- Purpose: in each leg of a positioning stage, this block carries an inclined roller guide on a level slide.
- Datum: middle of the slide rail's top face; X outward from the stage's centre, Y along the rail, Z up.
- Below: a rail 11.2 mm wide and 60 mm long, with M3 threads at Y ±22.5. It must locate the block in X. The fixed body around it, X ±15, is 1 mm lower.
- Above: a guide 60 × 30 mm, rising outward at 30°, the middle of its underside at X −7, Z 10.5. Up the slope from there: M2.5 screws at −7 and 21, 3.2 mm each side of centre, reaching 4 mm in; 2 mm dowels at −10.5 and 25.
- The guide is already on when the block is screwed down from above.
- Load: 5 N / cos 30° = 5.8 N square to the slope, and up to 3.5 N along Y. Small drives move the block, so keep it light.
- Outer faces: holes for tie-downs and alignment targets.
- Room: up to X 35.
- 450 a year, clean room.

With loads of no more than 5.8 N, the interfaces and the weight shape this block. It is milled from 6061-T6, with the slope laid level on an angle plate so that the guide's holes are drilled square to it, then tumbled.

- **T-shaped plan.** It is 60 mm wide over the rail and 30 mm wide under the guide's outer end. The M3 heads sink in 6 mm bores at Y ±22.5, which pass 4.5 mm clear of the guide, so a key reaches them from above.
- **Rail slot.** It is 11.4 mm wide and 0.5 mm deep. The rail lies against its outer shoulder, and the underside clears the fixed body by 0.5 mm.
- **Toe.** The block stops 13 mm down the slope from the guide's middle, where it is still 5.2 mm thick, instead of running out to a thin edge. The guide overhangs by 17 mm.
- **Hollow.** A pocket 22 × 23 × 8.5 mm between the guide's screws saves about 11 g and leaves 1.2 mm at the rail slot.
- **Outer faces.** Nine plain holes, 1.6 and 2.5 mm, take tie-downs and targets.

The model, in build123d:

```python
"""Wedge. Drawn with its slope on z = 0: the origin is the middle of the guide's underside, and x runs up the slope.
Places under UPRIGHT are measured from the stage's centre and underside; the middle of the rail's top face is at 89.5, 0, 37 there."""

from math import radians, tan
from build123d import *

BASE_T = 9
SEAT_DEPTH = 0.5
JACKPOST = 2.18
CLEAR = {1.6: 1.8, 2: 2.4, 2.5: 2.9, 3: 3.4, 6: 6.6}
BORE = {1.6: 3.4, 2.5: 5, 3: 6}
PITCH = {1.6: 0.35, 2: 0.4, JACKPOST: 0.454, 2.5: 0.45, 3: 0.5}
GRIP, THREAD = 2, 4.8  # from the underside up to an M3 head's seat, 1.5 of it metal above the rail slot; depth of a blind thread
DOWEL = 2
DOWEL_L = 6
LENGTH = 60
WIDTH = 30
FLOOR = 4.5
RAIL_H = 6
CENTRE_W = 11.2
RAISE = 0.5
ADJUST = 0.2  # room on the inner side of the rail, which is pushed outward against its shoulder
KEY_H = 0.5  # a centre rail stands so far into the slot of what it carries
RAIL_HOLES = (-22.5, -7.5, 7.5, 22.5)
GUIDE_HOLES = [(x, y) for x in (-7, 21) for y in (-3.2, 3.2)]
GUIDE_DOWELS = [(-10.5, 0), (25, 0)]
BODY_H = FLOOR + RAIL_H
STAGE_H = BODY_H + RAISE
CROSS_R = 89.5
CROSS_T = 6
CORNER_R = 3.5
SLOPE, GUIDE_R, GUIDE_Z = 30, 82.5, 47.5  # middle of the inclined guide's underside
RADIAL_Z = BASE_T - SEAT_DEPTH
CROSS_Z = RADIAL_Z + STAGE_H + CROSS_T
WEDGE_Z, WEDGE_TOE, WEDGE_BACK = CROSS_Z + STAGE_H, -13, 111
SIDE_HOLES, SIDE_HOLE_D, BACK_HOLE_D, BACK_HOLE_Z, BACK_PITCH, HOLE_DEPTH = [(103.5, 55.5), (107, 53.5)], 2.5, 1.6, 55.5, 7.5, 3
HOLLOW_X, HOLLOW_L, HOLLOW_W, HOLLOW_DEPTH = 7, 22, 23, 8.5  # lightens the wedge
ON_SLOPE = Pos(GUIDE_R, 0, GUIDE_Z) * Rot(0, -SLOPE, 0)
UPRIGHT = ON_SLOPE.inverse()  # the leg's axes, seen from the slope
HEEL = (UPRIGHT * Pos(CROSS_R + WIDTH / 2, 0, WEDGE_Z)).position
WEDGE_HOLES = [  # place, diameter: for tie-downs and alignment targets
    *[(UPRIGHT * Pos(r, s * WIDTH / 2, z) * Rot(-90 * s, 0, 0), SIDE_HOLE_D) for r, z in SIDE_HOLES for s in (-1, 1)],
    *[(UPRIGHT * Pos(WEDGE_BACK, s * BACK_PITCH, BACK_HOLE_Z) * Rot(0, 90, 0), BACK_HOLE_D) for s in (-1, 0, 1)],
    *[(Pos(LENGTH / 2, s * BACK_PITCH, -2) * Rot(0, 90, 0), BACK_HOLE_D) for s in (-1, 1)]]
WEDGE_SCREWS = RAIL_HOLES[::3]
FROM_LEFT = (Align.MIN, Align.CENTER)


def blind(d, depth, tapped=True, point=140):
    """A blind hole below z = 0 with its drill point; under a thread or a reamed seat the core runs two pitches on."""
    pitch = PITCH[d] if tapped else 0
    core, floor = (d - pitch) / 2, -depth - 2 * pitch
    with BuildPart(mode=Mode.PRIVATE) as hole:
        with BuildSketch(Plane.XZ):
            Polygon((0, 0), (0, floor - core / tan(radians(point / 2))), (core, floor), (core, 0), align=None)
            Rectangle(d / 2, depth, align=(Align.MIN, Align.MAX))
        revolve(axis=Axis.Z)
    return hole.part


def wedge_outline():
    with BuildSketch(mode=Mode.PRIVATE) as plan:
        with Locations((WEDGE_TOE, 0)):
            Rectangle(HEEL.X - WEDGE_TOE, LENGTH, align=FROM_LEFT)
            Rectangle(LENGTH / 2 - WEDGE_TOE, WIDTH, align=FROM_LEFT)
        fillet(plan.vertices().sort_by_distance((HEEL.X, 0))[:2], CORNER_R)
    return plan.sketch


outline, m25, seat = wedge_outline(), blind(2.5, THREAD), blind(DOWEL, DOWEL_L / 2)
holes = [place * blind(d, HOLE_DEPTH, tapped=False, point=118) for place, d in WEDGE_HOLES]
with BuildPart() as wedge:
    extrude(outline, HEEL.Z)
    split(bisect_by=Plane(UPRIGHT * Pos(0, 0, WEDGE_Z)))
    split(bisect_by=Plane(UPRIGHT * Pos(WEDGE_BACK, 0) * Rot(0, -90, 0)))
    with BuildSketch(), Locations((HOLLOW_X, 0)):
        RectangleRounded(HOLLOW_L, HOLLOW_W, CORNER_R)
    extrude(amount=-HOLLOW_DEPTH, mode=Mode.SUBTRACT)
    with Locations(*GUIDE_HOLES):
        add(m25, mode=Mode.SUBTRACT)
    with Locations(*GUIDE_DOWELS):
        add(seat, mode=Mode.SUBTRACT)
    with Locations(UPRIGHT * Pos(CROSS_R - ADJUST / 2, 0, WEDGE_Z)):
        Box(CENTRE_W + ADJUST, LENGTH, 2 * KEY_H, mode=Mode.SUBTRACT)
    with Locations(*[UPRIGHT * Pos(CROSS_R, y, WEDGE_Z + WIDTH) for y in WEDGE_SCREWS]):
        CounterBoreHole(CLEAR[3] / 2, BORE[3] / 2, WIDTH - GRIP)
    add(holes, mode=Mode.SUBTRACT)

result = wedge.part
```
